We need 160 a year of the bracket that joins two crossed drives in a walking animal's hip, passing 24 N m about either axis. From the crossing of the axes, the roll drive's output face lies 58 mm towards the body (14 mm centring bore, six M4 on a 30 mm circle, 3 mm dowel 17 mm off centre), and round it the drive's fixed mount stands 2 mm proud of that face outside a 62 mm opening, and 6 mm proud outside 76 mm; the pitch drive's output face lies 26 mm outboard. The pitch drive is 88 mm across, reaches 42 mm inboard of that face, takes six M3 screws on a 91 mm circle, and its 66 mm bearing ring stands 2 mm proud of its mounting face. Outboard, a 4.6 mm cable coils round a turning 40 mm drum, under a flange that begins 10 mm from the output face, and a cable guard needs two M3 threads 52.5 mm from the pitch axis, 110° either side of the direction away from the body.

The two faces stand at right angles, so the part is an L: a plate round the pitch drive and a 9 mm thick foot, 53 mm across, on the roll drive.

The plate centres on the proud bearing ring with a 66.04 mm bore, the truest surface the drive offers. Its outboard side is hollowed to 85 mm diameter and 7.6 mm depth, which gives the cable room to coil. The rim ends 0.4 mm short of the turning flange. A gap in the rim lets the cable out.

Where the arm joins the plate it measures at least 6.5 × 53 mm. A twist of 24 N m gives about 34 MPa there, so stiffness and sound M3 threads matter more than strength. One solid piece of 7075-T6, milled from three sides, keeps both axes square without a bolted joint. A 14 mm spigot and a dowel hole locate the foot.

The part in FreeCAD (millimetres):

```python
"""Hip housing.

The origin is the centre of the pitch drive's output face, 26 mm outboard of the crossing of the axes.
x points away from the body and z outboard. HIP_X (the crossing) and ROLL_OUT_X are measured from the middle of the body.
"""

import math
import FreeCAD as App
import Part
from FreeCAD import Vector

HIP_X = 193.5
LEAD = 0.3  # lead-in chamfers
SLIP = 0.04  # taken off the spigot's diameter, and added to the bore for the bearing ring
CLEAR = {2.5: 2.7, 3: 3.4, 4: 4.5, 6: 6.6}
DOWEL_SLIP, DOWEL_DEEP = 3.1, 4.6  # the hole that slips over it
DRIVE_BORE = 85
DRIVE_FRONT = -2
LUG_CIRCLE = 91
BLEND = 4.5
MOUNT_ANGLES = range(30, 360, 60)
MAIN_OD = 66
MAIN_RELIEF = 62
MAIN_SHOULDER = 53
OUT_CIRCLE, OUT_PILOT, OUT_DOWEL = 30, 14, -17  # six M4, the pilot's bore, the dowel's place on x
PILOT_H = 2
ROLL_OUT_X = 135.5  # output face of the roll drives
PITCH_OUT = 26  # roll axis to the pitch drive's output face
FLANGE_D, FLANGE_LUG = 89, 3.5
HIP_FOOT_X, HIP_FOOT_T, HIP_ARM = ROLL_OUT_X - HIP_X, 9, (-51.5, -45, -8)  # arm: back, front, underside
CHAMBER_FLOOR, CHAMBER_TOP, CABLE_ANGLE = 2, 9.6, 300  # the ring in which the knee's cable coils, and its way out
COVER_AT = 52.5
COVER_ANGLES = (-110, 110)

ORIGIN, Z_AXIS = Vector(0, 0, 0), Vector(0, 0, 1)


def polar(r, angle):
    return r * math.cos(math.radians(angle)), r * math.sin(math.radians(angle))


def around(d, angles):
    return [polar(d / 2, a) for a in angles]


def hip_foot():
    # x of the foot points along z, and its z along x
    return App.Placement(Vector(HIP_FOOT_X, 0, -PITCH_OUT), App.Rotation(Vector(1, 0, 1), 180))


def rounds(places, d, z0, z1, plane=App.Placement()):
    """Cylinders between two heights: bosses, or holes if taken away."""
    return [
        Part.makeCylinder(d / 2, abs(z1 - z0), Vector(x, y, min(z0, z1))).transformed(plane.toMatrix())
        for x, y in places
    ]


def bores(places, d, mouth, floor, lead=LEAD, plane=App.Placement()):
    """Holes with a lead-in at the mouth."""
    tools = []
    for x, y in places:
        cone = Part.makeCone(d / 2 + lead, d / 2, lead, Vector(x, y, mouth))
        hole = Part.makeCylinder(d / 2, floor - mouth - lead, Vector(x, y, mouth + lead))
        tools.append(cone.fuse(hole).transformed(plane.toMatrix()))
    return tools


def spigot(d, height, plane=App.Placement()):
    """A spigot that points down from the plane, chamfered at the tip."""
    r = (d - SLIP) / 2
    shank = Part.makeCylinder(r, height - LEAD, Vector(0, 0, LEAD - height))
    tip = Part.makeCone(r - LEAD, r, LEAD, Vector(0, 0, -height))
    return shank.fuse(tip).transformed(plane.toMatrix())


def block(x0, x1, y0, y1, z0, z1):
    return Part.makeBox(abs(x1 - x0), abs(y1 - y0), abs(z1 - z0), Vector(min(x0, x1), min(y0, y1), min(z0, z1)))


CENTRE = [(0, 0)]
MOUNT_HOLES = around(LUG_CIRCLE, MOUNT_ANGLES)
OUT_HOLES = around(OUT_CIRCLE, MOUNT_ANGLES)
COVER_HOLES = around(2 * COVER_AT, COVER_ANGLES)


def output_fixing(seat, plane=App.Placement()):
    """Holes for the six screws and the dowel of a drive's output."""
    holes = rounds(OUT_HOLES, CLEAR[4], 0, seat, plane)
    return holes + bores([(OUT_DOWEL, 0)], DOWEL_SLIP, 0, DOWEL_DEEP, plane=plane)


back, front, under = HIP_ARM
half = MAIN_SHOULDER / 2
FLANGE_R = FLANGE_D / 2
BLEND_R = FLANGE_R + BLEND  # circle on which the centres of the blends lie


def blend(centre, start, end):
    """The arc of a blend between its two points of contact."""
    way = (start + end) * 0.5 - centre
    way.normalize()
    return Part.Arc(start, centre + way * BLEND, end).toShape()


def rim(a0, a1):
    """A piece of the flange's edge."""
    points = [Vector(*polar(FLANGE_R, a)) for a in (a0, (a0 + a1) / 2, a1)]
    return Part.Arc(*points).toShape()


def lug(at, angle, straight):
    """Outline of a lug with its blends, anticlockwise, and half the angle it takes up on the flange."""
    reach = FLANGE_LUG + BLEND
    if straight:
        turn = math.degrees(math.asin(reach / BLEND_R))
    else:
        turn = math.degrees(math.acos((at**2 + BLEND_R**2 - reach**2) / (2 * at * BLEND_R)))
    centre = Vector(*polar(BLEND_R, -turn))
    root = Vector(*polar(FLANGE_R, -turn))
    if straight:
        touch = Vector(centre.x, -FLANGE_LUG, 0)
        start = Vector(at, -FLANGE_LUG, 0)
        side = [blend(centre, root, touch), Part.LineSegment(touch, start).toShape()]
    else:
        middle = Vector(at, 0, 0)
        start = middle + (centre - middle) * (FLANGE_LUG / reach)
        side = [blend(centre, root, start)]
    tip = Part.Arc(start, Vector(at + FLANGE_LUG, 0, 0), Vector(start.x, -start.y, 0)).toShape()
    edges = side + [tip] + [e.mirror(ORIGIN, Vector(0, 1, 0)) for e in reversed(side)]
    return [e.rotated(ORIGIN, Z_AXIS, angle) for e in edges], turn


# blends between the flange and the sides of the arm
blend_y = half + BLEND
blend_x = -math.sqrt(BLEND_R**2 - blend_y**2)
arm_angle = math.degrees(math.atan2(blend_y, blend_x))


def arm_side(side):
    """One side of the arm, from its back to the flange."""
    touch = Vector(blend_x, side * half, 0)
    return [
        Part.LineSegment(Vector(back, side * half, 0), touch).toShape(),
        blend(Vector(blend_x, side * blend_y, 0), touch, Vector(*polar(FLANGE_R, side * arm_angle))),
    ]


# the two other mounting lugs lie within the arm
lugs = [(COVER_AT, COVER_ANGLES[0], True)]
lugs += [(LUG_CIRCLE / 2, a, False) for a in (-90, -30, 30, 90)]
lugs += [(COVER_AT, COVER_ANGLES[1], True)]

# anticlockwise from the back of the arm
outline = [Part.LineSegment(Vector(back, half, 0), Vector(back, -half, 0)).toShape()]
outline += arm_side(-1)
last = -arm_angle
for at, angle, straight in lugs:
    edges, turn = lug(at, angle, straight)
    outline.append(rim(last, angle - turn))
    outline += edges
    last = angle + turn
outline.append(rim(last, arm_angle))
outline += reversed(arm_side(1))

profile = Part.Face(Part.Wire(outline))
profile.translate(Vector(0, 0, DRIVE_FRONT))
hip = profile.extrude(Vector(0, 0, CHAMBER_TOP - DRIVE_FRONT))

hip = hip.fuse(block(back, HIP_FOOT_X + HIP_FOOT_T, -half, half, -PITCH_OUT, DRIVE_FRONT))
hip = hip.fuse(block(back, front, -half, half, under, DRIVE_FRONT)).removeSplitter()
hip = hip.fuse(rounds(CENTRE, MAIN_SHOULDER, 0, HIP_FOOT_T, hip_foot())).removeSplitter()
hip = hip.fuse(spigot(OUT_PILOT, PILOT_H, hip_foot())).removeSplitter()
hip = hip.cut(output_fixing(HIP_FOOT_T, hip_foot()))

hip = hip.cut(
    bores(CENTRE, MAIN_OD + SLIP, DRIVE_FRONT, 0)
    + rounds(CENTRE, MAIN_RELIEF, 0, CHAMBER_FLOOR)
    + rounds(CENTRE, DRIVE_BORE, CHAMBER_FLOOR, CHAMBER_TOP)
)
hip = hip.cut(rounds(MOUNT_HOLES, 3, DRIVE_FRONT, CHAMBER_TOP) + rounds(COVER_HOLES, 3, DRIVE_FRONT, CHAMBER_TOP))

# the cable's way out
way_out = block(50 - 12, 50 + 12, -15, 15, DRIVE_FRONT, CHAMBER_TOP)
way_out = way_out.makeFillet(BLEND, [e for e in way_out.Edges if e.BoundBox.ZLength > 1])
hip = hip.cut(way_out.rotated(ORIGIN, Z_AXIS, CABLE_ANGLE))

result = hip.removeSplitter()
Part.show(result)
```
